The pressure shell of a DN50 butterfly valve (3,000 a year) is clamped between flanges up to 165 mm across by four M16 bolts, 45 degrees off the stem on circles of 120.7 to 125 mm, and is 43 mm face to face. From the pipe axis up the stem, it holds bushes 12 x 15 (diameter x length) from -52, 16 x 20 from 37 and 20 x 20 from 110.5, then a 28 mm washer and circlip above a floor at 131, and ends at 136.5 in an ISO 5211 F05 face, 65 mm across with a spigot for a 35 x 3 recess and four hexagon M6 x 20 screws from below on 50 mm. A rubber liner, 66 mm outside with a 70 x 4 middle rib and 84 mm lips starting 16.5 mm either side of the middle, keeps out the water; the body sees 15 bar at test, 2,290 N from the disc and damp surroundings.

Fluid never touches this part, so coated ductile iron is enough, and sand casting gives neck, lugs and foot in one piece. It parts on the middle plane, through the lugs, with draft both ways. The lug slots are 19.5 x 24.5, so M16 bolts pass on either circle.

The wall is thinnest round the 84.5 mm liner recess, at 2.9 mm: 1.5 x 42 ÷ 2.9 = 22 MPa at test. The stem bore only steps down toward the foot, so every bush is pressed from above onto a shoulder, and the bore is relieved by 1.5 mm a side above the two lower seats.

The top flange is 11 mm thick, which leaves 9 mm of each M6 x 20 screw for the actuator. Scallops in the neck let the 24 mm long screws in from below, and the collar under the flange is cut back 8.5 mm from each screw's axis for a spanner.

The part in CadQuery (millimetres):

```python
"""Body."""

import math
import cadquery as cq


def polar(radius, angle):
    return cq.Vector(radius * math.cos(math.radians(angle)), radius * math.sin(math.radians(angle)))


FACE_TO_FACE = 43  # EN 558 series 20, DN50
RING_D, RING_T, RIM_D = 94.5, 40, 91.5
SIDE_PAD_W, SIDE_PAD_H, SIDE_PAD_T = 95, 36, 36
LUG_CIRCLE, LUG_R, LUG_T = 125, 17, 11  # EN 1092 PN16 and class 150 bolts pass the slots
LUG_OUTER_SLOPE, LUG_INNER_SLOPE = 4, 32
SLOT_W, SLOT_L = 19.5, 24.5
NECK_W, NECK_T, PLINTH_T, PLINTH_TOP = 37.5, 29, 32, 63.5
SCALLOP_R, SCALLOP_FLOOR = 10, 97.5
BOSS_W, BOSS_T, FOOT = 28, 28, 66
FLANGE_D, FLANGE_TOP, FLANGE_EDGE = 65, 136.5, 0.8  # ISO 5211 F05
FLANGE_T = 11  # faced all round at the level of the screws' seats
F05_CIRCLE = 50
F05_HOLE = 6.6
F05_SPIGOT = 35
SPIGOT_H = 2.5
SPIGOT_D = F05_SPIGOT - 0.1
COLLAR_L, COLLAR_W, COLLAR_H = 42, 31, 2  # left by the cut under the flange
SPANNER_ROOM, SPANNER_CUT_D, SPANNER_ANGLE = 8.5, 63, 57  # the collar is cut back from each screw's axis
SPANNER_CUT = polar(F05_CIRCLE / 2, 45) + polar(SPANNER_CUT_D / 2 - SPANNER_ROOM, SPANNER_ANGLE)
BODY_BORE, RECESS_D, RECESS_DEPTH = 66, 84.5, 5  # under the seat
RIB_D, RIB_W = 70, 4  # keys the seat into the body
POCKET_D, POCKET_FLOOR = 28.1, 131  # stem retainer
CLIP_GROOVE_D, CLIP_GROOVE_W, CLIP_GROOVE_AT = 29.4, 1.3, 135.3  # DIN 472 for a bore of 28
BUSH_L = 20
FOOT_BUSH_L = 15
TOP_BUSH_D, STEM_BUSH_D, FOOT_BUSH_D = 20, 16, 12
TOP_BUSH_AT, STEM_BUSH_AT, FOOT_BUSH_AT = 110.5, 37, -52
BUSH_SEATS = [  # diameter, floor, mouth: the bore steps down, so each bush is pressed from above onto a shoulder
    (FOOT_BUSH_D, FOOT_BUSH_AT, FOOT_BUSH_AT + FOOT_BUSH_L + 1),
    (STEM_BUSH_D, STEM_BUSH_AT, STEM_BUSH_AT + BUSH_L + 1),
    (TOP_BUSH_D, TOP_BUSH_AT, POCKET_FLOOR),
]
BUSH_RELIEF = 1.5  # the bore is so much wider a side above each seat's cone
LEAD_IN = 0.5


def tan(angle):
    return math.tan(math.radians(angle))


def frustum(d, height, taper):
    """A round slab raised from z = 0 with draft."""
    return cq.Workplane(obj=cq.Solid.makeCone(d / 2, d / 2 - height * tan(taper), height))


def trapezoid_bar(width, height, angle, length):
    """A bar along -Y, its sides leaning in from z = 0."""
    run = height / tan(angle)
    return (
        cq.Workplane("XZ")
        .polyline([(-width / 2, 0), (width / 2, 0), (width / 2 - run, height), (run - width / 2, height)])
        .close()
        .extrude(length)
    )


def across_stem(y):
    """A workplane square to the stem, facing the foot."""
    return cq.Workplane("XZ", origin=(0, y, 0))


def turned(*points):
    """A profile of (radius, y) revolved about Y."""
    return cq.Workplane("XY").polyline(points).close().revolve(360, (0, 0, 0), (0, 1, 0))


def off_parting(edge):
    return edge.positionAt(0.5).z > 0.1


def joints(body, *parts):
    """The edges of the body where its parts meet, off the parting plane."""
    outlines = cq.Compound.makeCompound([e for part in parts for e in part.edges().vals()])

    def is_joint(edge):
        points = [cq.Vertex.makeVertex(*edge.positionAt(t).toTuple()) for t in (0.35, 0.6)]
        return off_parting(edge) and any(p.distance(outlines) > 1e-3 for p in points)

    return body.edges().filter(is_joint)


def blend(body, part, radius):
    """The part joined to the body with a fillet all round."""
    return joints(body.union(part), body, part).fillet(radius)


def body_casting():
    pads = (
        cq.Workplane("XY")
        .placeSketch(cq.Sketch().rect(SIDE_PAD_W, SIDE_PAD_H).vertices().fillet(4))
        .extrude(SIDE_PAD_T / 2, taper=2)
        .faces(">Z").edges().fillet(3)
    )

    # a pair of lugs, the inner flanks running on to meet inside the ring
    centre = polar(LUG_CIRCLE / 2, 45)
    inner = centre + polar(LUG_R, LUG_INNER_SLOPE - 90)
    nose = centre + polar(LUG_R, (LUG_INNER_SLOPE - LUG_OUTER_SLOPE) / 2)
    outer = centre + polar(LUG_R, 90 - LUG_OUTER_SLOPE)
    lugs = (
        cq.Workplane("XY")
        .moveTo(0, inner.y - inner.x * tan(LUG_INNER_SLOPE))
        .lineTo(inner.x, inner.y)
        .threePointArc((nose.x, nose.y), (outer.x, outer.y))
        .lineTo(0, outer.y + outer.x * tan(LUG_OUTER_SLOPE))
        .lineTo(-outer.x, outer.y)
        .threePointArc((-nose.x, nose.y), (-inner.x, inner.y))
        .close()
        .extrude(LUG_T / 2, taper=3)
        .faces(">Z").edges().fillet(1.5)
        .mirror("XZ", union=True)
    )

    slots = (
        cq.Workplane("XY")
        .polarArray((LUG_CIRCLE + SLOT_W - SLOT_L) / 2, 45, 360, 4)
        .slot2D(SLOT_L, SLOT_W)
        .extrude(LUG_T, taper=-3)
    )

    above_floor = (
        cq.Workplane("YZ")
        .polyline([(SCALLOP_FLOOR, 0), (FLANGE_TOP + 1, 0), (FLANGE_TOP + 1, F05_CIRCLE),
                   (SCALLOP_FLOOR - F05_CIRCLE * tan(2), F05_CIRCLE)])
        .close()
        .extrude(F05_CIRCLE, both=True)
    )
    screw = polar(F05_CIRCLE / 2, 45)
    scallops = (
        across_stem(FLANGE_TOP)
        .pushPoints([(screw.x, screw.y)])
        .circle(SCALLOP_R)
        .extrude(FLANGE_TOP / 2)
        .intersect(above_floor)
        .faces("<Y").edges().fillet(3)
        .mirror("YZ", union=True)
    )

    boss_side = (
        cq.Workplane("YZ")
        .polyline([(0, 0), (-FOOT, 0), (-FOOT + BOSS_T / 2 * tan(3), BOSS_T / 2), (0, BOSS_T / 2)])
        .close()
        .extrude(BOSS_W, both=True)
    )
    boss = (
        trapezoid_bar(BOSS_W, BOSS_T / 2, 72, FOOT + 1)
        .intersect(boss_side)
        .edges().filter(off_parting).fillet(3)
    )

    neck = (  # neck on its plinth
        cq.Workplane("YZ")
        .polyline([(0, 0), (POCKET_FLOOR, 0), (POCKET_FLOOR, NECK_T / 2), (PLINTH_TOP + 1.5, NECK_T / 2),
                   (PLINTH_TOP, PLINTH_T / 2), (0, PLINTH_T / 2)])
        .close()
        .extrude(NECK_W, both=True)
        .edges("|X")
        .edges(cq.selectors.BoxSelector((-1, PLINTH_TOP - 1, 1), (1, PLINTH_TOP + 2, PLINTH_T)))
        .fillet(1.5)
        .intersect(trapezoid_bar(NECK_W, PLINTH_T, 90 - 1.5, -POCKET_FLOOR - 1))
        .edges().filter(lambda e: e.Center().z > NECK_T / 2 - 1 and abs(e.Center().x) > 1)
        .fillet(1.2)
    )
    neck = (
        joints(neck.cut(scallops), neck, scallops)
        .filter(lambda e: e.Center().y < POCKET_FLOOR - 1)
        .fillet(0.8)
    )

    ring = frustum(RING_D, RING_T / 2, 2).faces(">Z").edges().fillet(1.5)
    body = blend(neck.union(boss), ring, 1.8)
    body = blend(body, lugs, 2)
    body = joints(body.cut(slots), body, slots).fillet(1.2)
    body = blend(body, pads, 2)
    body = body.union(frustum(RIM_D, FACE_TO_FACE / 2, 1.5)).mirror("XY", union=True)

    collar = across_stem(FLANGE_TOP).slot2D(COLLAR_L, COLLAR_W).extrude(FLANGE_T + COLLAR_H)
    flange = (
        across_stem(FLANGE_TOP)
        .circle(FLANGE_D / 2)
        .extrude(FLANGE_T)
        .faces("<Y").edges().chamfer(FLANGE_EDGE)
    )
    return body.union(collar).union(flange)


recess = (
    cq.Workplane("XY", origin=(0, 0, FACE_TO_FACE / 2 - RECESS_DEPTH))
    .circle(RECESS_D / 2)
    .extrude(RECESS_DEPTH)
)
body = (
    body_casting()
    .cut(cq.Workplane("XY").circle(BODY_BORE / 2).extrude(FACE_TO_FACE / 2, both=True))
    .cut(cq.Workplane("XY").circle(RIB_D / 2).extrude(RIB_W / 2, both=True))
    .cut(recess)
    .cut(recess.mirror("XY"))
    .union(across_stem(FLANGE_TOP).circle(SPIGOT_D / 2).extrude(-SPIGOT_H))
    .cut(across_stem(FLANGE_TOP).polarArray(F05_CIRCLE / 2, 45, 360, 4).circle(F05_HOLE / 2).extrude(FLANGE_T))
    .cut(across_stem(POCKET_FLOOR).circle(POCKET_D / 2).extrude(-FLANGE_T))
)
for d, floor, mouth in BUSH_SEATS:
    r, cone = d / 2, mouth - LEAD_IN
    body = body.cut(turned((0, floor), (r, floor), (r, cone), (r + BUSH_RELIEF, cone + BUSH_RELIEF),
                           (r + BUSH_RELIEF, FLANGE_TOP), (0, FLANGE_TOP)))

for x in (-SPANNER_CUT.x, SPANNER_CUT.x):
    body = body.cut(
        across_stem(FLANGE_TOP - FLANGE_T)
        .pushPoints([(x, -SPANNER_CUT.y), (x, SPANNER_CUT.y)])
        .circle(SPANNER_CUT_D / 2)
        .extrude(COLLAR_H)
    )

body = (
    body.cut(across_stem(CLIP_GROOVE_AT).circle(CLIP_GROOVE_D / 2).extrude(-CLIP_GROOVE_W))
    .faces(">Y").edges().chamfer(LEAD_IN)
)

result = body
```
